Please design the upright shaft that carries a combat robot's striking bar at 600 rpm. Heights are from the upper bearing's top face.

Two 6004 bearings (20 x 42 x 12, inner ring 27 across) lie at 0 to -12 and -91 to -103. A 3 mm spacer follows, then a pulley hub from -106 to -129 with a 6 x 6 x 20 key, and an end washer for an M8 screw. From 0 to +7 the shaft stands in a 38 mm bore.

The bar is 10 mm plate with its top edge at +41. On the axis its tang, 22 wide, reaches down to +9.5. It has 8 mm holes at +31.5 and +16.5 for screws with 30 mm shoulders.

Loads are 900 N upward at 386 mm radius, or 800 N across the bar's face at -200. The drive gives 12 N m. The furnace takes 100 mm at most. One a year.

The lift bends the shaft with 900 x 386 = 347 N m, or 442 MPa at 20 mm diameter. That calls for hardened steel, but the shaft is 170 mm long and won't go in the furnace. It is turned and milled from 42CrMo4 bought quenched and tempered, with a yield of about 750 MPa.

The 36 mm head has a slot 10.05 wide and 36 deep, whose floor stays 4.5 mm below the tang. The cheeks are 22 x 10.5 mm at the root. If one took the whole tilt of the 800 N blow, 164 N m, it would see about 410 MPa. The head is 31 mm across the cheeks, 1 mm more than the screws' shoulders, so the nuts clamp the cheeks onto the bar.

A raised shoulder, 26 mm across and 1 mm high, touches only the bearing's inner ring. The journal is a press fit down to -104 and a sliding fit below. The end stops 0.3 mm short, so the washer clamps the pulley.

The corner between journal and shoulder lies just where the lift gives 442 MPa, and if it were sharp, blows could soon start a crack there. So it has a radius of 0.5 mm, which clears the bearing's own corner of at least 0.6 mm. Even with this radius the stress at the corner's skin is more than double the 442 MPa, past yield, so cracks must be looked for there after each fight. The upper bearing covers the corner: press the shaft out of its bearings, check the corner with dye penetrant, and scrap the shaft if it shows a crack.

The model, in CadQuery:

```python
"""Weapon shaft. The shoulder is z = 0. The bar's tang stands in the slot, on two shoulder screws whose holes are reamed in one jig with the bar's."""

import cadquery as cq

PITCH = {3: 0.5, 4: 0.7, 5: 0.8, 6: 1, 8: 1.25}
LEAD_IN, DRILL_POINT = 0.5, 0.6  # a drill's point, in radii
JOURNAL_GRIP = 0.01
SLIP = 0.02
DRUM_H = 213
BASE_Z, BASE_T = 15, 5
FLOOR_Z = BASE_Z + BASE_T
RIM_Z = FLOOR_Z + DRUM_H
BAR_W = 19
BAR_T = 10
BAR_Z = 271
PIN_D = 8
PIN_PITCH = 15
PIN_DROPS = (BAR_W / 2, BAR_W / 2 + PIN_PITCH)
CHEEK_W, CHEEK_TOP_W, CHEEK_STEP = 22, 16, 24
HEAD_D, CHEEK_AF, CHEEK_R, CHEEK_FOOT, SHOULDER_D, SHOULDER_H = 36, 31, 2, 4.5, 26, 1
SLOT_PLAY, SLOT_H, SLOT_R = 0.05, 36, 4.5  # the slot is milled to the plate as measured, and its floor stays clear of the bar
COLUMN_Z = 127
MAIN_BEARING = (20, 42, 12, 27)  # 6004: bore, outside, width, inner ring
SHAFT_D = MAIN_BEARING[0]
CORNER_R = 0.5  # between journal and shoulder; the bearing's own corner is at least 0.6
LIP_T = 3
SHOULDER_Z = RIM_Z - LIP_T
HEAD_H = BAR_Z - SHOULDER_Z
MAIN_KEY = (6, 20, 3.5, 2.8)  # DIN 6885 A: width, length, depth in shaft and in hub
END_GAP = 0.3
END_BORE = 22
PULLEY_Z = 101
PULLEY_HUB_L = 23
SHAFT_L, JOURNAL_L = SHOULDER_Z - PULLEY_Z - END_GAP, SHOULDER_Z - COLUMN_Z + 1
MAIN_KEY_AT = PULLEY_Z + PULLEY_HUB_L / 2 + 1 - SHOULDER_Z


def pair(pitch):
    return (-pitch / 2, pitch / 2)


def turned(points):
    """A turned piece, from the corners of half its section as (radius, z)."""
    return cq.Workplane("XZ").polyline(points).close().revolve(360, (0, 0, 0), (0, 1, 0))


def blind_hole(d, depth):
    """A tapped hole down from z = 0, which ends in the tap drill's point."""
    core = (d - PITCH[d]) / 2
    return turned([(0, 0), (d / 2, 0), (d / 2, 1.5 * PITCH[d] - depth), (core, 1.5 * PITCH[d] - depth), (core, -depth),
                   (0, -depth - core * DRILL_POINT)])


def keyseat(key, z, shaft_d):
    """The room of a parallel key in a shaft along z, on its +x side."""
    return (
        cq.Workplane("YZ", origin=(shaft_d / 2 - key[2], 0, z))
        .slot2D(key[1], key[0], 90)
        .extrude(key[0])
    )


def flats(across, z):
    """What a bull-nosed cutter takes off two sides of the head, above z."""
    return (
        cq.Workplane("XZ")
        .pushPoints([(x, z + HEAD_H / 2) for x in pair(across + HEAD_D)])
        .rect(HEAD_D, HEAD_H)
        .extrude(HEAD_D, both=True)
        .edges("|Y")
        .fillet(CHEEK_R)
    )


# It takes the blows, so it is cut from pre-hardened bar, 42CrMo4+QT
end, r, head = (SHAFT_D - SLIP) / 2, (SHAFT_D + JOURNAL_GRIP) / 2, HEAD_D / 2
seat = keyseat(MAIN_KEY, MAIN_KEY_AT, SHAFT_D)
hole = blind_hole(8, END_BORE).rotate((0, 0, 0), (1, 0, 0), 180).translate((0, 0, -SHAFT_L))
faces = flats(CHEEK_AF, CHEEK_FOOT).rotate((0, 0, 0), (0, 0, 1), 90)
slot = (
    cq.Workplane("YZ", origin=(0, 0, HEAD_H))
    .rect(BAR_T + SLOT_PLAY, 2 * SLOT_H)
    .extrude(HEAD_D, both=True)
    .edges("|X")
    .fillet(SLOT_R)
)
pins = (
    cq.Workplane("XZ")
    .pushPoints([(0, HEAD_H - drop) for drop in PIN_DROPS])
    .circle(PIN_D / 2)
    .extrude(HEAD_D, both=True)
)

shaft = turned([(0, -SHAFT_L), (end - LEAD_IN, -SHAFT_L), (end, LEAD_IN - SHAFT_L), (end, -JOURNAL_L - LEAD_IN), (r, -JOURNAL_L), (r, 0),
                (SHOULDER_D / 2, 0), (SHOULDER_D / 2, SHOULDER_H), (head - LEAD_IN, SHOULDER_H), (head, SHOULDER_H + LEAD_IN),
                (head, HEAD_H), (0, HEAD_H)])
# Of the two circles at z = 0, the smaller is the journal's corner
shaft = (
    shaft.edges("%CIRCLE")
    .filter(lambda e: abs(e.Center().z) < 0.1)
    .sort(lambda e: e.Length())[0]
    .fillet(CORNER_R)
)
result = (
    shaft.cut(flats(CHEEK_W, CHEEK_FOOT))
    .cut(flats(CHEEK_TOP_W, CHEEK_STEP))
    .cut(faces)
    .cut(slot)
    .cut(pins)
    .cut(seat)
    .cut(hole)
)
```
